At the foot of each spray drop, a hose has to feed a screw-on nozzle. This part links the two and closes the end of the tube that hangs there.

With z = 0 at the tube's lower end and z upward:
- Tube: 15 mm outside, 13 mm inside. An M2 screw comes through its wall at z 6 and must hold the part.
- Hose: 6 mm outside, 4 mm inside, inside the tube, secured by a crimp ferrule of 6.8 mm.
- Nozzle: M10 x 1 inside thread below a plain mouth, 10 mm in diameter and 2 mm deep, in which an O-ring 8 x 1 seals.

It passes 0.4 L/min of pesticide or fertiliser at 3 bar. Users unscrew the nozzle often. Four per aircraft make 1,600 a year.

Everything here is round and small, so it is turned from bar. The bar is stainless steel 316, which stands both fertiliser and repeated unscrewing. Brass C360 would cut clean M2 and M10 threads more easily, but it does not stand fertiliser: ammonium solutions corrode brass and can crack it where it is stressed. The steel takes longer to turn and tap, which is bearable at 1,600 a year.

A 12.7 mm plug reaches 12 mm into the tube, and a 15 mm collar stops it flush with the outside. Above the plug is a barb 10 mm long. At 4.8 mm it stretches the 4 mm hose, and the ferrule crimps over its 4.1 mm neck. Below the collar are a 2 mm groove that holds the O-ring and 6 mm of M10 x 1 thread.

The bore changes size for the sake of the M2 screw. From below it is 5 mm, and it stops 1 mm above the tube's end. Past the screw it is 2.5 mm, which leaves 0.5 mm of metal at the tip of the tapped hole; a 5 mm bore would break into it. At 0.4 L/min the water moves at 1.4 m/s in the narrow part, so little pressure is lost.

The part in CadQuery (millimetres):

```python
"""Nozzle adapter, stainless steel 316. The tube's lower end is at z = -166."""

import cadquery as cq

ROD_D = 15
ROD_WALL = 1
ROD_END = -166
ADAPTER_END, ADAPTER_PLUG, ADAPTER_BORE, ADAPTER_ROOM, BARB_L, NOZZLE_THREAD, NOZZLE_THREAD_L = -177, 12, 2.5, (5, -165), 10, 10, 8  # M10 x 1 inlet
SCREW, SCREW_PITCH, SCREW_TAP_DEPTH, SCREW_HOLE_DEPTH = 2, 0.4, 3.5, 4.6


def turned(profile, plane="XZ", origin=(0, 0, 0)):
    """A profile of (radius, height) revolved about the plane's y axis."""
    return cq.Workplane(plane, origin=origin).polyline(profile).close().revolve(360, (0, 0, 0), (0, 1, 0))


def drill(d, depth, plane, origin):
    """A drilled hole with its conical end, along the plane's y axis."""
    r = d / 2
    return turned([(0, -1), (r, -1), (r, depth - 0.6 * r), (0, depth)], plane, origin)


def ring(outside, bore, low, high):
    return cq.Workplane("XY", origin=(0, 0, low)).circle(outside / 2).circle(bore / 2).extrude(high - low)


ROD_SCREW_Z = ROD_END + 6
ADAPTER_R = ROD_D / 2 - ROD_WALL - 0.15
PLUG_TOP = ROD_END + ADAPTER_PLUG
ADAPTER_LOW = ADAPTER_END - NOZZLE_THREAD_L
ADAPTER_UPPER = [
    (1.8, PLUG_TOP + BARB_L),
    (2.4, PLUG_TOP + BARB_L - 4),
    (2.4, PLUG_TOP),
    (ADAPTER_R - 0.5, PLUG_TOP),
    (ADAPTER_R, PLUG_TOP - 0.5),
    (ADAPTER_R, ROD_END),
    (ROD_D / 2, ROD_END),
    (ROD_D / 2, ADAPTER_END + 1),
]
ADAPTER_LOWER = [
    (ROD_D / 2 - 1, ADAPTER_END),
    (NOZZLE_THREAD / 2, ADAPTER_END),
    (NOZZLE_THREAD / 2, ADAPTER_LOW + 0.8),
    (NOZZLE_THREAD / 2 - 0.8, ADAPTER_LOW),
]
ADAPTER_RELIEF = (NOZZLE_THREAD - 1.6, ADAPTER_END - 2, ADAPTER_END)  # also the groove of an O-ring 8 x 1
BARB_NECK = (4.1, PLUG_TOP, PLUG_TOP + BARB_L - 4.5)

part = turned([(ADAPTER_BORE / 2, PLUG_TOP + BARB_L), *ADAPTER_UPPER, *ADAPTER_LOWER, (ADAPTER_BORE / 2, ADAPTER_LOW)])
for groove in (ADAPTER_RELIEF, BARB_NECK):
    part = part.cut(ring(ROD_D, *groove))

# threads stand at their major diameter
screw_hole = drill(SCREW - SCREW_PITCH, SCREW_HOLE_DEPTH, "ZX", (-ADAPTER_R, 0, ROD_SCREW_Z))
screw_thread = (
    cq.Workplane("YZ", origin=(-ADAPTER_R - 1, 0, ROD_SCREW_Z))
    .circle(SCREW / 2)
    .extrude(SCREW_TAP_DEPTH + 1)
)
room = drill(ADAPTER_ROOM[0], ADAPTER_ROOM[1] - ADAPTER_LOW, "XZ", (0, 0, ADAPTER_LOW))

result = part.cut(screw_hole).cut(screw_thread).cut(room)
```
